- Sheet behind the door of a heat sealer. It keeps hands away from a platen at 200 °C, whose face is at z = 176, behind it.
- Datum: bench z = 0, machine's middle x = 0.
- Fixed to the front edges of two side plates: M3 threads at x = ±54, z = 66 and 250.
- Door opening in the panel in front: 157 wide, z = 73 to 243.
- A drawer passes through: 97 wide, its lowest parts at z = 75, loaded plates up to z = 152.
- With the drawer out, a shutter on it, 99 wide and up to z = 162, has to close the passage.
- The drawer is already in place when the guard is fitted, and the guard can only come from above.
- Side covers at x = ±102; another part begins at z = 288.
- Lugs on the panel in front reach back along the side plates' outer faces, past the guard's front and rear, at z = 43 to 57 and 261 to 275. The guard has to stay between them.
- 300 a year.

The passage must be no larger than the shutter can close. I make it 101 mm wide and 163 high from the bench, which leaves 1 mm at the shutter's sides and top. The drawer has 2 mm each side and the tallest plate 11 mm above it.

The passage is open at the bottom, so the guard is a wide upside-down U. That lets the fitter lower it over the finished drawer; a closed frame couldn't go on.

The sheet is 199 mm wide and runs from z = 59 to 257. It overlaps the door opening by 21 mm at the sides and 14 mm above and below. The four screws lie above and below that opening, so nobody can undo them through the door.

Flat DC01 sheet of 1.5 mm is enough, laser-cut, deburred and zinc plated; it shows only when the drawer is out. Deburring matters, because users' hands come near the passage.

The model, in OpenSCAD:

```openscad
// Finger guard, drawn lying flat: y is the height above the bench (the brief's z), and z points forward to the door.

$fn = 96;

SHEET = 1.5;
PLATE = 6;
CLEAR_M3 = 3.4;
SEAM_X = 102;
SEAM = 0.4;
PANEL_W = 2 * (SEAM_X - SEAM);
INNER = 51;
// behind the door
GUARD_Z = [59, 257];
GUARD_SCREW_Z = [66, 250];
PASSAGE_W = 101;
PASSAGE_TOP = 163;
SIDES = [-1, 1];
eps = 0.01;

// A rectangle with corners of radius r, extruded up from z.
module slab(w, h, t, r, at = [0, 0], z = 0) {
    translate([at[0], at[1], z])
        linear_extrude(t)
            offset(r)
                square([w - 2 * r, h - 2 * r], center = true);
}

// Through holes along z.
module holes(d, points) {
    for (p = points)
        translate([p[0], p[1], -eps])
            cylinder(d = d, h = SHEET + 2 * eps);
}

low = GUARD_Z[0];
high = GUARD_Z[1];

difference() {
    slab(PANEL_W - 4, high - low, SHEET, 3, at = [0, (low + high) / 2]);
    slab(PASSAGE_W, PASSAGE_TOP, SHEET + 2 * eps, 3, at = [0, PASSAGE_TOP / 2], z = -eps);
    holes(CLEAR_M3, [for (s = SIDES, z = GUARD_SCREW_Z) [s * (INNER + PLATE / 2), z]]);
}
```
